This wheel takes the drive in the middle of a servo's gear train and passes it to the pinion on which it sits.

Measure from the pinion's shoulder, where the wheel rests. Beyond it stands a spigot 2.1 mm long: 11 teeth of module 0.8, shift +0.4, turned down to 9.28 mm across. The spigot is left soft. The driving pinion is hardened steel with 11 teeth of module 0.6 and shift +0.4, 15.6 mm away, and its teeth cover the first 2.1 mm. The ratio is 41:11.

Other wheels turn 0.7 mm below the shoulder; the housing's floor is 2.8 mm above it. Torque on the wheel is 2.1 N m at the peak and 0.36 N m lasting, in both directions, at about 200 rpm in grease. Plan for 6,000 a year.

A ratio of 41:11 at 15.6 mm gives 41 teeth of module 0.6. The pinion's shift is balanced with -0.4, so the wheel is 25.3 mm across.

The peak puts 2.1 N m / 12.3 mm = 170 N on the teeth. On a 2 mm width that is about 1,900 MPa at the pitch line, with one pair in contact. That calls for a hard surface, so the wheel is 16MnCr5, turned, broached, hobbed and case-hardened.

The hole copies the spigot's teeth. It has 0.04 mm of play across a tooth, so the hardened wheel slips on without grinding. It is free at tips and roots, and centres on the flanks. Each face has a countersink 0.72 mm deep, into which the soft spigot's end is spread to hold the wheel. With one on both faces, it can't be fitted the wrong way round.

The part in build123d (millimetres):

```python
"""Third wheel."""

import math
from collections import namedtuple
from build123d import *

def polar(start, distance, angle):
    """The point that lies a distance from start, at an angle from +x."""
    return start[0] + distance * math.cos(math.radians(angle)), start[1] + distance * math.sin(math.radians(angle))


ORIGIN = (0, 0)
Mesh = namedtuple("Mesh", "module pinion wheel z width angle")
MESHES = [  # wheels that overlap lie 0.7 apart, more than end play, scatter and tilt take together
    Mesh(0.5, 11, 25, -2, 2, 92),
    Mesh(0.5, 12, 36, 0.7, 2, 193),
    Mesh(0.6, 11, 41, 3.4, 2, 262),
    Mesh(0.8, 11, 34, -0.8, 3.5, 188),
    Mesh(1.0, 11, 37, -6.5, 5, 151),
]
PRESSURE_ANGLE = 20
SHIFT = 0.4  # plus on pinions, minus on wheels
PINION_BACKLASH, WHEEL_BACKLASH = 0.03, 0.06
Cluster = namedtuple("Cluster", "teeth_end spigot_end pin pin_l pin_z bump")
CLUSTERS = {
    1: Cluster(3.1, -2.1, 3, 16, -8, 5),
    2: Cluster(5.5, 0.6, 3, 16, -8, 5.5),
    3: Cluster(-1.2, 5.5, 3, 16, -8, 5.5),
    4: Cluster(-6.5, 2.8, 4, 20, -12.5, 5.5),
}
SPLINE_TIP = 0.3
SPLINE_ROOT = -0.55
SPLINE_GRIP, SPLINE_CLEAR = 0.015, 0.12  # the splines centre on their flanks, and are free at the tips; the output wheel's is tight across a tooth
SPLINE_PLAY = 0.04  # across a tooth in the clusters' wheels, which slip on and are staked
STAKE_SINK = 0.9  # in modules: the countersink in a cluster's wheel, which the soft spigot's end fills
SMALL_LEAD = 0.2


def turned(profile):
    """A solid of revolution about z from (radius, z) points."""
    with BuildPart() as part:
        with BuildSketch(Plane.XZ):
            Polygon(*profile, align=None)
        revolve(axis=Axis.Z)
    return part.part


def toothed(module, teeth, shift, backlash, tip=None, root=None):
    """An involute gear's outline with a tooth on +x; tip and root radii, if given, cut it down to a spline."""
    angle = math.radians(PRESSURE_ANGLE)
    pitch = module * teeth / 2
    base = pitch * math.cos(angle)
    tip = tip or pitch + module * (1 + shift)
    root = root or pitch - module * (1.25 - shift)
    thick = module * (math.pi / 2 + 2 * shift * math.tan(angle)) - backlash

    def flank(radius, side):
        roll = math.acos(min(base / radius, 1))
        half = thick / (2 * pitch) + math.tan(angle) - angle - math.tan(roll) + roll
        return polar(ORIGIN, radius, side * math.degrees(half))

    blend = 0.2 * module  # root radius
    start = max(base, root + blend)
    radii = [start + (tip - start) * share for share in (0, 0.1, 0.3, 0.6, 1)]
    flank_angle = math.degrees(math.atan2(*flank(start, 1)[::-1]))
    foot_angle = min(flank_angle + math.degrees(blend / root), 178 / teeth)
    with BuildLine() as tooth:
        for side in (-1, 1):
            Spline(*[flank(radius, side) for radius in radii])
            neck = flank(root + blend, side)
            if start > root + blend:
                Line(flank(start, side), neck)
            TangentArc(polar(ORIGIN, root, side * foot_angle), neck, tangent=polar(ORIGIN, 1, side * (foot_angle - 90)))
        ThreePointArc(flank(tip, -1), (tip, 0), flank(tip, 1))
        ThreePointArc(*[polar(ORIGIN, root, a) for a in (foot_angle, 180 / teeth, 360 / teeth - foot_angle)])
    with BuildSketch() as outline:
        with BuildLine():
            with PolarLocations(0, teeth):
                add(tooth.line)
        make_face()
    return outline.sketch


def wheel_d(mesh):
    return mesh.module * (mesh.wheel + 2 * (1 - SHIFT))


def spigot_d(mesh):
    return mesh.module * (mesh.pinion + 2 * SPLINE_TIP)


def spline_mesh(n):
    """The mesh whose pinion teeth form the spline in wheel n; the output wheel's has the fourth wheel's form."""
    return MESHES[min(n, len(CLUSTERS))]


def spline_bore(mesh):
    return mesh.module * (mesh.pinion + 2 * SPLINE_ROOT)


def wheel_spline(n):
    """The toothed hole of wheel n: a slip fit on a cluster's spigot, tight on the flanks of the output shaft."""
    mesh, grip = spline_mesh(n), -SPLINE_PLAY if n in CLUSTERS else SPLINE_GRIP
    return toothed(mesh.module, mesh.pinion, SHIFT, PINION_BACKLASH + grip, spigot_d(mesh) / 2 + SPLINE_CLEAR, spline_bore(mesh) / 2)


def wheel_mouth(n):
    return STAKE_SINK * MESHES[n].module if n in CLUSTERS else SMALL_LEAD


def ring_blank(bore, tip, length, lead, mouth=SMALL_LEAD):
    """Half section of a plain gear, alike from both ends, from its radii."""
    return [(bore + mouth, 0), (tip - lead, 0), (tip, lead), (tip, length - lead), (tip - lead, length), (bore + mouth, length),
            (bore, length - mouth), (bore, mouth)]


n = 3

mesh, bore = MESHES[n - 1], spline_bore(spline_mesh(n)) / 2
with BuildPart() as wheel:
    with BuildSketch():
        add(toothed(mesh.module, mesh.wheel, -SHIFT, WHEEL_BACKLASH))
        add(wheel_spline(n), mode=Mode.SUBTRACT)
    extrude(amount=mesh.width)
    add(turned(ring_blank(bore, wheel_d(mesh) / 2, mesh.width, SMALL_LEAD, wheel_mouth(n))), mode=Mode.INTERSECT)

result = wheel.part
```
